In a door closer's linkage, the forearm's length is set on site by sliding a rod in a sleeve and clamping it. This is the sleeve. Distances are from the elbow's axis.

- Elbow end: a forged steel head with its shoulder at 56 mm and a tang of 14.8 x 5.8 mm with 1.5 mm corner radii, 10 mm long, to be joined permanently.
- Rod: 14 x 5.5 mm with 2.5 mm corner radii. Its tail lies 12 mm nearer the elbow than its clamp screw.
- Clamp screw: M5, with a toothed flange 11.8 mm in diameter that must bear on flat metal. Its centre must travel from 97.5 to 157.5 mm and no further.
- Shoe pivot: 153 mm beyond the screw. Keep at least 30 mm away from it.
- Pull: 460 N.
- Visible, in dark bronze like the head; 200,000 a year.

A stock section does nearly all of this: rectangular tube, 18 x 9 x 1.5 mm, in S235, which welds to the head. Its inside, 15 x 6 mm, takes the tang with 0.1 mm a side and the rod with 0.5 mm in height, enough for the coating.

The tube is sawn to 162 mm, from 56 to 218 mm. With the rod fully out, its tail is at 145.5 mm, so 72 mm of it stays inside; fully in, the pivot is still 32 mm from the tube's end.

One slot is milled through the upper wall only, 5.4 mm wide and 65 mm long. Its ends stop the 5 mm screw at exactly the two limits. The outer corners have 3 mm radii, which leaves a 12 mm flat for the 11.8 mm flange.

At the slot about 60 mm² of steel carries the 460 N, under 10 MPa. Tube and head are powder coated together, with the slot's lips masked so that the flange's teeth bite into steel.

CAD program (CadQuery, mm):

```python
"""Forearm tube."""

from math import cos, dist, radians, sin
import cadquery as cq

AXIS_Y = -26.5
ARM_L = 241.3
ARM_ANGLE = 6.4
SHOE_X = -126.5
PIVOT_X = 8.5
PIVOT_Y = -14.5
ELBOW = (ARM_L * sin(radians(ARM_ANGLE)), AXIS_Y - ARM_L * cos(radians(ARM_ANGLE)))
PIVOT = (SHOE_X + PIVOT_X, PIVOT_Y)
FOREARM_L = dist(ELBOW, PIVOT)
HEAD_L = 56
SLEEVE_W, SLEEVE_H, SLEEVE_WALL, SLEEVE_R, SLEEVE_END = 18, 9, 1.5, 3, 218
ROD_L = 165
ROD_TAIL = 12
CLAMP_D = 5
SLOT_W = 5.4
SHORTER = 40
LONGER = 20
CLAMP_X = FOREARM_L - ROD_L + ROD_TAIL

bore = (
    cq.Workplane("YZ")
    .workplane(offset=HEAD_L)
    .rect(SLEEVE_W - 2 * SLEEVE_WALL, SLEEVE_H - 2 * SLEEVE_WALL)
    .extrude(SLEEVE_END - HEAD_L)
    .edges("|X")
    .fillet(SLEEVE_R - SLEEVE_WALL)
)

slot = (
    cq.Workplane("XY")
    .center(CLAMP_X + (LONGER - SHORTER) / 2, 0)
    .slot2D(SHORTER + LONGER + CLAMP_D, SLOT_W)  # for the clamp screw
    .extrude(SLEEVE_H)
)

result = (
    cq.Workplane("YZ")
    .workplane(offset=HEAD_L)
    .rect(SLEEVE_W, SLEEVE_H)
    .extrude(SLEEVE_END - HEAD_L)
    .edges("|X")
    .fillet(SLEEVE_R)
    .cut(bore)
    .cut(slot)
)
```
